- Job: a gloved thumb pushes this up to free the battery of a machine worn on the back.
- Datum: the axis of the screw that joins it to the latch's bolt, with the latch shut, and the housing's flat rear face.
- The housing has a slot 6.6 wide, from 3 below the axis to 8 above. Its ends must stop the latch after 5 mm of travel.
- The bolt's flat rear face lies 4 mm inside the housing's face, with a pilot hole for a 2.2 x 13 tapping screw.
- The battery's top is 8.2 below the axis; a push button begins 49.5 above it.
- It may stand 10 mm out from the housing.
- Thumb force up to 20 N; dust and drips.
- Yearly need: 150.

Two jobs meet here: a grip for the thumb outside, and a peg that reaches the bolt and acts as the stop.

The peg is 6 x 6, so it has 0.3 a side in the slot, and the slot's 11 mm leave exactly 5 of travel. It reaches 4 mm in and lies against the bolt, so the screw clamps peg to bolt and not the plate to the housing. The plate keeps 0.3 off the face and slides freely.

The plate is 20 wide and 2.7 thick, from 7 below the axis to 18 above. That covers the slot when the latch is shut and stays clear of the battery. A ridge near the top, 3 mm high, gives a glove something to push; the whole stands out 6.

At 20 N a PETG print is enough. Printed on its edge, it has layers that run along the peg, so the peg can't shear off between two of them.

CAD program (CadQuery, mm):

```python
"""Latch knob."""

import cadquery as cq

BOX_BACK = -88
LATCH_Y = -80
LATCH_T = 8

knob = (
    cq.Workplane("XZ", origin=(0, -3, 0))
    .center(0, (18 - 7) / 2)
    .rect(20, 18 + 7)
    .extrude(-(3 - 0.3))
    .edges("|Y")
    .fillet(3)
)

# thumb ridge
ridge = (
    cq.Workplane("XZ", origin=(0, -6, 0))
    .center(0, (13 + 17) / 2)
    .rect(18, 17 - 13)
    .extrude(-3)
    .edges("|Y")
    .fillet(1)
)

shaft = (
    cq.Workplane("XZ", origin=(0, -1, 0))
    .rect(6, 6)
    .extrude(-(LATCH_Y - LATCH_T / 2 - BOX_BACK + 1))
)

bore = cq.Workplane("XZ", origin=(0, -3, 0)).circle(2.5 / 2).extrude(-8)

result = knob.union(ridge).union(shaft).cut(bore)
```
